In the arm base of a turntable, a small cam raises the cueing bar. Its axle drops into two open saddles from below, and this part shuts it in.

Datum: the arm's upright axis, y to the rear. The axle is 4 mm thick and lies along x at y = -25. The saddles stand at x = ±9, with feet level with each other and 0.1 mm below the axle. A boss for a 2.9 mm tapping screw stands beside each, at (±9, -17.5).

Between the saddles the cam's hub and two collars turn, and reach below the saddles' feet: the hub 3.5 mm round the axle, the collars 3 mm, out to x = ±7.8. The lever's socket turns beyond x = 15.6. A crank on the arm's shaft sweeps to 10 mm from the datum. Allow 15 N down on either saddle when someone presses the lever. 20,000 a year, never seen.

A flat stamping is enough: 1 mm DC01 steel, pierced and blanked in one stroke, then zinc-plated.

The hub and collars dip below the saddles, so the plate cannot run straight across. It is a U, 27 mm wide. The bridge carries both screw holes, 3.2 mm across, and a leg 5.5 mm wide runs under each saddle. The gap between the legs is 16 mm, which clears the collars by 0.2 mm a side. The bridge stays 1 mm clear of the hub. Outside, the legs end 2.1 mm before the lever's socket, and the rear edge stays 3.3 mm away from the crank's sweep.

Each leg is a short cantilever, loaded 4 mm from the bridge: 15 N x 4 mm on a section of 5.5 x 1 mm gives about 65 MPa, well within mild steel. Resting on the saddles' feet, the plate leaves the axle its 0.1 mm of play.

The model, in CadQuery:

```python
"""Lift plate. Shuts the cam into its saddles."""

import cadquery as cq

SADDLE_X = 9
PLATE_SCREWS = [(-SADDLE_X, -17.5), (SADDLE_X, -17.5)]
LIFT_PLATE = [(-13.5, -13.3), (-13.5, -29.5), (-8, -29.5), (-8, -21), (8, -21), (8, -29.5), (13.5, -29.5), (13.5, -13.3)]

plate = (
    cq.Workplane("XY")
    .polyline(LIFT_PLATE)
    .close()
    .extrude(1)
    .edges("|Z")
    .fillet(1)
    .faces(">Z")
    .workplane(origin=(0, 0, 0))
    .pushPoints(PLATE_SCREWS)
    .hole(2 * 1.6)
)

result = plate
```
